In a right-angle air pulse valve this part leads tank air to a blowpipe past a seat, which a 32 mm disc shuts 13.5 mm above the crossing of the pipe axes and clears by 6 mm. From that crossing, the 26.7 mm pipes stop 41.3 mm out (inlet) and 19.8 mm down (outlet); 25.4 mm further out on each, an M40 x 1.5 nut at 15 N m drives a 30 degree rubber wedge, 34.5 mm across, inside a cup of 37 mm bore. A cover, 67 mm across with five lugs of 8.2 mm radius, the inlet-side two joined straight across, clamps a rubber sheet onto it 20.5 mm up, with M8 bolts on a 75 mm circle, one opposite the inlet; a 3.03 mm tube, pressed into that face 31.5 mm towards the inlet, draws inlet air; 30,000 a year work outdoors at 0.86 MPa, proved at 1.3.

Seat, pipe joints and cover face must keep their places on one pressure-tight part, so it is a single die casting in A380, with turned spigots and a milled flange and seat. A slide forms the inlet, and a web joins the inlet's neck to the flange so that the die meets no undercut.

The seat bore is 22 mm: the 6 mm gap round it, π·22·6 = 415 mm², exceeds its 380 mm². The seat's rim is 26.5 mm outside, so the disc covers it with 2.75 mm to spare. A ring-shaped bowl of 25 mm radius feeds it; its 3.5 mm wall sees 1.3·25/3.5 = 9 MPa on proof.

Each spigot has a 27.3 mm socket with a shoulder for the pipe, a 30 degree mouth for the wedge, and a 36.6 mm nose that enters the cup. The lugs are 10 mm deep, which gives 1.25 diameters of thread. A 3 mm hole leads from the joint face into the inlet.

The part in CadQuery (millimetres):

```python
"""Body."""

from math import cos, radians, sin, tan
import cadquery as cq

DRAFT, EDGE, BLEND = 2, 0.6, 0.8  # castings: degrees, outside and inside radius
SLOPE = tan(radians(DRAFT))
BOLTS, BOLT_CIRCLE_R, FLANGE_R, LUG_R, LUG_BLEND = 5, 37.5, 33.5, 8.2, 5
FRONT_X, FRONT_Y = (BOLT_CIRCLE_R * f(radians(180 / BOLTS)) for f in (sin, cos))
FRONT = FRONT_Y + LUG_R
BOLT_D = 8
FLANGE_TOP, FLANGE_T, LUG_T, LUG_BOSS_R = 20.5, 5, 10, 7.2
INLET_END, OUTLET_END = 66.7, 45.2
BOWL_R, BOWL_WALL, BOWL_KNEE, BOWL_CURVE, BOWL_FLOOR, FLOOR_R = 25, 3.5, -7.5, 11, -14.5, 17.5
SEAT_Z, SEAT_BORE, SEAT_OD, THROAT = 13.5, 22, 26.5, 20.2
NECK_R, COLLAR_R, INLET_BORE, INLET_THROAT = 16.5, 20.9, 24, 22.4
FLANGE_UNDER = FLANGE_TOP - FLANGE_T
SOCKET_D = 27.3
SOCKET_L = 25.4
MOUTH_L, MOUTH_ANGLE, NOSE_D, NOSE_L = 6.3, 30, 36.6, 4.5
NOSE_LEAD = 0.5
NOSE_LEAD_L = 0.9
THREAD_D = 40
THREAD_END = 21
RELIEF_D = 37.6
RELIEF_END = 24.5
MOUTH_SLOPE = tan(radians(MOUTH_ANGLE))
MOUTH_R = SOCKET_D / 2 + MOUTH_L * MOUTH_SLOPE
LEAD_L = (THREAD_D - NOSE_D) / 2
NECK_BLEND = [(NECK_R, THREAD_END + LEAD_L, 1.5), (NECK_R, RELIEF_END), (0, RELIEF_END)]
BLEED_Y = -31.5
PIN_HOLE = 3
CORING_X = 9.5
CORING_L = 9.5
CORING_W = 5.5
BODY_CORING = 8
INLET = cq.Location((0, -INLET_END, 0), (1, 0, 0), -90)
OUTLET = cq.Location((0, 0, -OUTLET_END))


def bolt_places():
    angles = [radians(90 + i * 360 / BOLTS) for i in range(BOLTS)]
    return [(BOLT_CIRCLE_R * cos(a), BOLT_CIRCLE_R * sin(a)) for a in angles]


def middle(edge):
    return cq.Vertex.makeVertex(*edge.positionAt(0.5).toTuple())


def level(edge, z):
    return all(abs(edge.positionAt(t).z - z) < 0.01 for t in (0, 0.5, 1))


def joint(*parts):
    """A test for the edges along which the parts meet, leaving out those in the flange's underside."""
    return lambda edge: not level(edge, FLANGE_UNDER) and all(
        any(shape.distance(middle(edge)) < 0.001 for shape in part.vals()) for part in parts
    )


def turned(*corners):
    """A solid of revolution about z through (r, z) corners; a third number rounds that corner."""
    points = [corner[:2] for corner in corners]
    section = cq.Sketch().polygon(points + points[:1])
    for r, z, radius in (corner for corner in corners if len(corner) == 3):
        nearest = cq.selectors.NearestToPointSelector((r, z, 0))
        section = section.reset().vertices(nearest).fillet(radius).reset()
    return cq.Workplane("XZ").placeSketch(section).revolve(360, (0, 0, 0), (0, 1, 0))


def drafted(sketch, start, end, angle=DRAFT, edge=0):
    """A sketch drawn out between two heights, narrowing by the angle; edge rounds the far end."""
    solid = cq.Workplane(origin=(0, 0, start)).placeSketch(sketch).extrude(end - start, taper=angle)
    if edge:
        solid = solid.faces(">Z" if end > start else "<Z").edges().fillet(edge)
    return solid


def flange_outline():
    return (
        cq.Sketch()
        .circle(FLANGE_R)
        .push(bolt_places())
        .circle(LUG_R)
        .reset()
        .push([(0, -FRONT_Y)])
        .rect(2 * FRONT_X, 2 * LUG_R)
        .reset()
        .clean()
        .vertices()
        .filter(lambda v: abs(v.Center().Length - FLANGE_R) < 0.01)
        .fillet(LUG_BLEND)
        .reset()
    )


def coring(face_z, depth):
    """Two blind pockets in a joint face, one on each side of the bleed."""
    slot = cq.Sketch().slot(CORING_L - CORING_W, CORING_W)
    pocket = drafted(slot, face_z, face_z + depth, 2 * DRAFT, 1.5)
    return [pocket.translate((x, BLEED_Y, 0)) for x in (-CORING_X, CORING_X)]


def body_shell():
    """The body without spigots and holes."""
    collar = RELIEF_END - OUTLET_END
    knee_r = BOWL_R - (FLANGE_TOP - BOWL_KNEE) * SLOPE

    # Inlet neck, and the web that ties it to the flange
    web_r = NECK_R + FLANGE_UNDER * SLOPE
    web_side = (
        cq.Workplane("YZ")
        .polyline([(0, 0), (-FRONT - FLANGE_UNDER * SLOPE, 0), (-FRONT, FLANGE_UNDER), (0, FLANGE_UNDER)])
        .close()
        .extrude(2 * NECK_R, both=True)
    )
    neck = (
        cq.Workplane("XZ")
        .polyline([(-NECK_R, 0), (NECK_R, 0), (web_r, FLANGE_UNDER), (-web_r, FLANGE_UNDER)])
        .close()
        .extrude(INLET_END)
        .intersect(web_side)
        .union(cq.Workplane("XZ").circle(NECK_R).extrude(INLET_END - THREAD_END))
    )

    # Bowl, lug bosses and flange
    bowl = turned((0, FLANGE_UNDER), (BOWL_R + BOWL_WALL, FLANGE_UNDER),
                  (knee_r + BOWL_WALL, BOWL_KNEE - 1.2, BOWL_CURVE + BOWL_WALL),
                  (COLLAR_R + 0.1, BOWL_FLOOR - 1, 2), (COLLAR_R, collar), (0, collar))
    shell = neck.union(bowl).edges().filter(joint(neck, bowl)).fillet(1.5)

    lug = cq.Sketch().slot(2 * LUG_BOSS_R, 2 * LUG_BOSS_R)
    boss = drafted(lug, FLANGE_UNDER, FLANGE_TOP - LUG_T, edge=2 * EDGE)
    bosses = (
        cq.Workplane()
        .polarArray(BOLT_CIRCLE_R - LUG_BOSS_R, 90, 360, BOLTS)
        .eachpoint(boss.val())
    )
    shell = shell.union(bosses).edges().filter(joint(shell, bosses)).fillet(1)

    flange = drafted(flange_outline(), FLANGE_UNDER, FLANGE_TOP)
    rim = flange.faces("<Z").wires().val()
    shell = (
        shell.union(flange)
        .edges()
        .filter(lambda e: level(e, FLANGE_UNDER) and rim.distance(middle(e)) > 0.5)
        .fillet(BLEND)
    )

    # Ring chamber and seat tube
    shell = shell.cut(
        turned((0, FLANGE_TOP), (BOWL_R + EDGE, FLANGE_TOP), (BOWL_R, FLANGE_TOP - EDGE),
               (knee_r, BOWL_KNEE, BOWL_CURVE), (FLOOR_R, BOWL_FLOOR, 2),
               (SEAT_OD / 2 + (SEAT_Z - BOWL_FLOOR) * SLOPE, BOWL_FLOOR, 1.5), (SEAT_OD / 2, SEAT_Z),
               (SEAT_BORE / 2, SEAT_Z), (THROAT / 2, collar), (0, collar))
    )
    for pocket in coring(FLANGE_TOP, -BODY_CORING):
        shell = shell.cut(pocket)
    return shell


def inlet_passage():
    start, end = THREAD_END, INLET_END - FLOOR_R
    return turned((0, start), (INLET_BORE / 2, start), (INLET_THROAT / 2, end), (0, end)).val().moved(INLET)


spigot = [(0, 0), (NOSE_D / 2 - NOSE_LEAD, 0), (NOSE_D / 2, NOSE_LEAD_L), (NOSE_D / 2, NOSE_L),
          (THREAD_D / 2, NOSE_L + LEAD_L), (THREAD_D / 2, THREAD_END)]
socket = turned((0, 0), (MOUTH_R, 0), (SOCKET_D / 2, MOUTH_L), (SOCKET_D / 2, SOCKET_L), (0, SOCKET_L)).val()
inlet_spigot = turned(*spigot, *NECK_BLEND).val()
outlet_spigot = turned(*spigot, (RELIEF_D / 2, THREAD_END), (RELIEF_D / 2, RELIEF_END), (0, RELIEF_END)).val()

body = (
    body_shell()
    .union(inlet_spigot.moved(INLET))
    .union(outlet_spigot.moved(OUTLET))
    .cut(inlet_passage())
    .cut(socket.moved(INLET))
    .cut(socket.moved(OUTLET))
    .copyWorkplane(cq.Workplane(origin=(0, 0, FLANGE_TOP)))
    .pushPoints(bolt_places())
    .hole(BOLT_D, LUG_T + 1)
    .pushPoints([(0, BLEED_Y)])
    .hole(PIN_HOLE, FLANGE_TOP)
)

result = body
```
